- Carries one motor at the tip of a quadcopter's arm. Datum: the rotor axis at the part's mid-height.
- Arm side plates: 1.5 mm thick, inner faces 27 mm apart, each with a slot 12.2 long and 2.2 high centred on the datum.
- A 21 mm round wedge lies above and another below, leaning the motor 10°. Each has pins 0.9 mm high, 3 and 2.4 mm in diameter, 7.5 mm either side of the axis. Their line is turned 12° from the arm, one way on two arms and the other way on two.
- Four M2 motor screws pass at the 10° slant, 90° apart, at 6 or 8 mm radius, the first 45° from the pin line. Each pulls about 250 N.
- The shaft clip needs a 6.4 mm clear bore.
- Thrust 5 N, torque 0.05 N m.
- 1,600 a year.

Thrust is small. Over the 27 mm span it gives 5 x 27/4 = 34 N mm, and about 17 mm of width remains between the holes, so 2 mm phenolic laminate sees about 3 MPa. I rout it as a 26 x 27 mm plate, which leaves 2.5 mm beyond the wedge along the arm. A 12 mm tab on each side is bonded into the arm.

The slanted screws push the wedges sideways with up to 4 x 250 x sin 10° = 174 N. The pins take this in close holes of 3.1 and 2.5 mm. The screws don't locate the wedges, so their radial slots are 2.8 mm wide for the slant and accept both motor radii.

Turned over, the same plate suits the opposite 12° angle, so one shape serves all four arms. A 3 mm cut corner shows which way it lies.

The part in FreeCAD (millimetres):

```python
"""Motor plate. Turned over, it serves the other diagonal's arms. Its larger pin hole always lies to the craft's right.

One face lies on z = 0, so the brief's datum is at z = 1; x runs along the arm.
"""

import FreeCAD as App
import Part
from FreeCAD import Vector

PLATE = 2.0
THIN_PLATE = 1.5
TAB_LEAD = 0.3  # chamfer at the tabs' tips
TAB_RELIEF = 0.85  # radius at the roots of tabs
SWEEP = 12
ARM_INSIDE = 27
TIP_U = 13
MOTOR_TAB = 12
MOTOR_PLATE_MARK = 3  # the cut corner lies to the left: aft under an anticlockwise rotor, forward under a clockwise one
MOTOR_HOLES = (12, 16)  # the standard M2 pattern of small outrunners
HOLE_ANGLE = 45
CLIP_ROOM = 6.4
WEDGE_PIN_X = 7.5
WEDGE_PIN_PLAY = 0.1
WEDGE_PINS = [(WEDGE_PIN_X, 3), (-WEDGE_PIN_X, 2.4)]  # place and diameter; unequal, so that a wedge seats one way only

ORIGIN = Vector(0, 0, 0)
Z = Vector(0, 0, 1)


def tab(length, height):
    """A tab that stands on the x axis, with a lead-in at its tip."""
    x = length / 2
    return Part.makePolygon([
        Vector(-x, 0, 0),
        Vector(-x, height - TAB_LEAD, 0),
        Vector(-x + TAB_LEAD, height, 0),
        Vector(x - TAB_LEAD, height, 0),
        Vector(x, height - TAB_LEAD, 0),
        Vector(x, 0, 0),
    ]).Edges


def tab_roots(length):
    """The reliefs that let a plate's shoulders seat beside its tab."""
    roots = []
    for x in (-length / 2 - TAB_RELIEF, length / 2 + TAB_RELIEF):
        arc = Part.Arc(Vector(x - TAB_RELIEF, 0, 0), Vector(x, -TAB_RELIEF, 0), Vector(x + TAB_RELIEF, 0, 0))
        roots.append(arc.toShape())
    return roots


def motor_slots(width, angle):
    """Four radial slots that take the motor either way round, and room for its shaft clip."""
    r = width / 2
    x1, x2 = MOTOR_HOLES[0] / 2, MOTOR_HOLES[1] / 2
    wire = Part.Wire([
        Part.makeLine(Vector(x1, -r, 0), Vector(x2, -r, 0)),
        Part.Arc(Vector(x2, -r, 0), Vector(x2 + r, 0, 0), Vector(x2, r, 0)).toShape(),
        Part.makeLine(Vector(x2, r, 0), Vector(x1, r, 0)),
        Part.Arc(Vector(x1, r, 0), Vector(x1 - r, 0, 0), Vector(x1, -r, 0)).toShape(),
    ])
    slot = Part.Face(wire).extrude(Vector(0, 0, PLATE))
    slots = [Part.makeCylinder(CLIP_ROOM / 2, PLATE)]
    for i in range(4):
        slots.append(slot.rotated(ORIGIN, Z, angle + 90 * i))
    return slots


half = ARM_INSIDE / 2
shoulder = MOTOR_TAB / 2 + 2 * TAB_RELIEF

left_root, right_root = tab_roots(MOTOR_TAB)
end = [e.translated(Vector(0, half, 0)) for e in [left_root] + tab(MOTOR_TAB, THIN_PLATE) + [right_root]]

# clockwise from the left shoulder of the upper tab
outline = list(end)
outline += Part.makePolygon([
    Vector(shoulder, half, 0),
    Vector(TIP_U, half, 0),
    Vector(TIP_U, -half, 0),
    Vector(shoulder, -half, 0),
]).Edges
outline += [e.rotated(ORIGIN, Z, 180) for e in end]
outline += Part.makePolygon([
    Vector(-shoulder, -half, 0),
    Vector(-TIP_U, -half, 0),
    Vector(-TIP_U, half - MOTOR_PLATE_MARK, 0),
    Vector(-TIP_U + MOTOR_PLATE_MARK, half, 0),
    Vector(-shoulder, half, 0),
]).Edges

plate = Part.Face(Part.Wire(outline)).extrude(Vector(0, 0, PLATE))

# the plate's upright corners, all of them further out than the tabs and their reliefs
corners = [
    e for e in plate.Edges
    if e.BoundBox.ZLength > PLATE / 2 and abs(e.CenterOfMass.x) > shoulder + 1
]
plate = plate.makeFillet(0.5, corners)

holes = motor_slots(2.8, HOLE_ANGLE + SWEEP)  # wide, as the screws pass at a slant
for x, d in WEDGE_PINS:  # both wedges' pins, on the line that the rotor leans about
    pin = Part.makeCylinder((d + WEDGE_PIN_PLAY) / 2, PLATE, Vector(x, 0, 0))
    holes.append(pin.rotated(ORIGIN, Z, SWEEP))
plate = plate.cut(holes)

result = plate
Part.show(result)
```
